The roof closes the top of a gas cabinet 560 mm wide and 285 mm deep, and carries its exhaust collar. Measure from mid-width, the front face and the top.

- Side walls, 3 mm thick, end 16 mm down. They turn inward 16 mm at the front and 45 mm at the rear. The door opening also starts 16 mm down.
- The rear cover's M5 screws sit 110 mm either side, 20 mm down.
- A 110 mm exhaust tube passes through 180 mm back. Its 140 mm flange lies on top, with four M4 studs at 64 mm radius, on the diagonals; their collars are 5.5 mm across.
- Four lifting bosses come from below at 260 mm either side, 35 and 250 mm back. Each has a 15 mm spigot and an 18 mm shoulder.

The cabinet weighs up to 75 kg and may hang from two bosses. Indoors, 5 to 40 °C. We need 300 a year.

The roof has to complete the shell, hold the collar and carry the lift. It is a pan of 3 mm DC01 steel, laser cut, folded, and powder coated with the welded shell. At 300 a year that avoids a press tool.

The front and side flanges are 16 mm deep, to meet the wall ends and frame the door. The rear flange deepens to 30 mm between the walls' returns, because the cover's screws lie 20 mm down, where a 16 mm flange would already have ended. Two 6.4 mm holes there take clinch nuts.

The collar's hole is 111 mm, which leaves 0.5 mm all round. Four 6 mm holes clear the studs' collars, so the flange lies flat.

The bosses enter 15.2 mm holes from below, so a lift presses their shoulders against the sheet. Two bosses carry 75 × 9.81 / 2 = 368 N each. Shear round a shoulder is 368 / (π × 18 × 3) = 2.2 N/mm². Bending of the sheet governs: with a shoulder of 9 mm radius 20 mm from the side, it is about 6 / 3² × 368 / (4π) × (1 + 1.3 × ln(2 × 20 / 9)) = 57 N/mm². Even doubled at the hole's edge, that stays under the 140 N/mm² at which DC01 may start to yield.

The part in CadQuery (millimetres):

```python
"""Roof. The origin is on the top face at mid-width and mid-depth, 142.5 mm behind the front face; y points to the rear, z up."""

import cadquery as cq

WIDTH, DEPTH, HEIGHT = 560, 285, 710
SHEET = 3
BEND_R = 2
CORNER_GAP = 0.2  # the corners are drawn open as they leave the brake; the weld fills them and is dressed round
FRAME = 16  # front flange round the door
WALL_RETURN, ROOF_RETURN = 45, 30  # rear flanges
COVER_SCREW_Z = 335
COVER_END_XS = (-110, 110)
BOSS_SPIGOT = 15
BOSS_AT = [(x, y) for x in (-260, 260) for y in (35, DEPTH - 35)]
CLINCH_HOLE = {4: 5.4, 5: 6.4}
COLLAR_Y = 180
COLLAR_D = 110
COLLAR_STUD_R = 64
STUD_CLEAR = {4: 6, 5: 7}  # over a weld stud's flange


def folded(plane, thickness, radius, across, deep):
    """Section of a sheet with a square bend down at each side, its outer face on z = 0."""
    side, bend = across / 2, radius + thickness
    return (
        cq.Workplane(plane)
        .moveTo(-side, -deep)
        .lineTo(-side, -bend)
        .tangentArcPoint((bend, bend))
        .lineTo(side - bend, 0)
        .tangentArcPoint((bend, -bend))
        .lineTo(side, -deep)
        .lineTo(side - thickness, -deep)
        .lineTo(side - thickness, -bend)
        .tangentArcPoint((-radius, radius))
        .lineTo(-side + bend, -thickness)
        .tangentArcPoint((-radius, -radius))
        .lineTo(-side + thickness, -deep)
        .close()
    )


def pan(width, length, deep, thickness):
    """A sheet with its outer face on z = 0 and four flanges folded down, relieved at the corners."""
    bend, half = BEND_R + thickness, thickness / 2
    form = cq.Workplane("XY")
    for plane, across, along in (("XZ", width, length), ("YZ", length, width)):
        side = across / 2 - half
        sheet = folded(plane, thickness, BEND_R, across, deep).extrude(along / 2 - bend, both=True)
        flanges = (
            cq.Workplane(plane)
            .pushPoints([(-side, -(deep + bend) / 2), (side, -(deep + bend) / 2)])
            .rect(thickness, deep - bend)
            .extrude(along / 2 - thickness - CORNER_GAP, both=True)
        )
        form = form.add(sheet) if not form.vals() else form.union(sheet)
        form = form.union(flanges)
    return form


def end_pan():
    """Roof or floor, with the deeper rear flange that takes the cover."""
    rear_flange = cq.Workplane("XY", origin=(0, (DEPTH - SHEET) / 2, -FRAME)).box(
        WIDTH - 2 * (WALL_RETURN + CORNER_GAP), SHEET, ROOF_RETURN - FRAME, centered=(True, True, False)
    ).translate((0, 0, FRAME - ROOF_RETURN))
    cover_holes = (
        cq.Workplane("XZ", origin=(0, DEPTH / 2, COVER_SCREW_Z - HEIGHT / 2))
        .pushPoints([(x, 0) for x in COVER_END_XS])
        .circle(CLINCH_HOLE[5] / 2)
        .extrude(SHEET)
    )
    return pan(WIDTH, DEPTH, FRAME, SHEET).union(rear_flange).cut(cover_holes)


collar = cq.Workplane("XY", origin=(0, COLLAR_Y - DEPTH / 2, 0))
collar_hole = collar.circle(COLLAR_D / 2 + 0.5).extrude(-SHEET)
stud_holes = collar.polarArray(COLLAR_STUD_R, 45, 360, 4).circle(STUD_CLEAR[4] / 2).extrude(-SHEET)
boss_holes = (
    cq.Workplane("XY")
    .pushPoints([(x, y - DEPTH / 2) for x, y in BOSS_AT])
    .circle(BOSS_SPIGOT / 2 + 0.1)
    .extrude(-SHEET)
)

result = end_pan().cut(collar_hole).cut(stud_holes).cut(boss_holes)
```
